In a small toy aircraft, a soft lithium pouch lies in an open-topped tray right under a circuit board, and this part must keep the board's solder joints off the pouch. Taking the inside of the tray's closed front end as y = 0, the bay is 38.7 mm long, and its side walls have flat rims from 10.3 to 11.4 mm either side of the centre line; the pouch may swell to 0.2 mm below the rims, and the board is 1.5 mm above them. Lips that carry the board rise above the rims and reach in to 8.95 mm from the centre line, at y 3.65 to 10.45 and from y 34.15 to the open end; 100,000 a year are needed.

Only 1.5 mm is free between rims and board, so a flat film does the job: 0.2 mm PET, which insulates and resists piercing, and leaves 1.3 mm under the board. It is blanked from strip on a steel-rule die and stuck to the rims.

The film is 22.6 mm wide, so it laps each rim by about 1 mm. It is 38.25 mm long and roofs almost the whole bay. Beside the lips it narrows to 17.5 mm, which leaves 0.2 mm to each lip. All corners have a 0.5 mm radius, which suits a bent steel rule and gives a tear nowhere to start. In the notches, this radius still clears the square corners of the lips.

The part in CadQuery (millimetres):

```python
"""Insulator. Film that roofs the whole bay and keeps the board's parts off the pouch.

The inside of the tray's closed front end is at y = -18.15 here, and the rims are at z = 0.
"""

import cadquery as cq

CELL_L = 38
CELL_W = 20
CELL_Y = -17.8
SIDE_PLAY = 0.25
END_PLAY = 0.35
LIP_YS, LIP_L, LIP_REACH, LIP_LEAD = (-14.5, 16), 4.6, 1.3, (2.2, 1.1)  # front edges, level length, reach, lead-in
BAY_X = CELL_W / 2 + SIDE_PLAY
BAY_END = CELL_Y + CELL_L + END_PLAY
FILM_W = 22.6
FILM_T = 0.2
FILM_R = 0.5


def mirrored(half):
    return half + [(-x, y) for x, y in reversed(half)]


def film_outline():
    """From end to end of the bay, notched round the holder's lips."""
    side, notch, (front, rear) = FILM_W / 2, BAY_X - LIP_REACH - 0.2, LIP_YS
    behind = front + LIP_L + LIP_LEAD[0] + 0.2
    return mirrored([(side, CELL_Y), (side, front - 0.2), (notch, front - 0.2), (notch, behind), (side, behind), (side, rear - 0.2), (notch, rear - 0.2), (notch, BAY_END - 0.1)])


result = (
    cq.Workplane("XY")
    .polyline(film_outline())
    .close()
    .extrude(FILM_T)
    .edges("|Z")
    .fillet(FILM_R)
)
```
